This seal keeps hosed water out of a wall-mounted steel electrical box when its door is shut. Dimensions are from the centre of the square door opening.

- The box has a raised lip round its 240 × 240 mm opening. The lip's flat front runs from 123 to 127.5 mm from the centre on all four sides.
- With the door shut, the lip's front is 4 mm behind the door's flat inner face.
- The seal is fixed to the door. On the door, a lock nut, tightened with a flat towards the seal, reaches out to 118.5 mm from the centre on one side, and hinge leaves start at 130.8 mm on the other.
- IP65, -20 to +40 °C, with the door opened for service.
- 2,000 a year.

The seal has to fill a 4 mm gap and stay between the lock nut and the hinge leaves, a band 12.3 mm wide.

I cut it from 6 mm closed-cell foam sheet. The gap squeezes it by 2 mm, a third of its thickness, and closed cells don't soak up water.

The ring is 241 mm inside and 257 mm outside, so its web is 8 mm wide. It covers the lip's 4.5 mm flat with 2.5 mm to spare inside and 1 mm outside, and clears the nut by 2 mm and the hinge leaves by 2.3 mm.

A steel-rule die cuts the whole ring at once, so there is no joint to leak at the corners. These are rounded, 4 mm outside and 2 mm inside, and the 8 mm web is wide enough to handle and glue without tearing.

The model, in CadQuery:

```python
"""Door gasket."""

import cadquery as cq

FOAM = 6
FOAM_INSIDE = 241
FOAM_WIDTH = 8


def block(w, h, z0, z1, r):
    return (
        cq.Workplane("XY")
        .workplane(offset=z0)
        .rect(w, h)
        .extrude(z1 - z0)
        .edges("|Z")
        .fillet(r)
    )


result = block(FOAM_INSIDE + 2 * FOAM_WIDTH, FOAM_INSIDE + 2 * FOAM_WIDTH, 0, FOAM, r=4).cut(
    block(FOAM_INSIDE, FOAM_INSIDE, 0, FOAM, r=2)
)
```
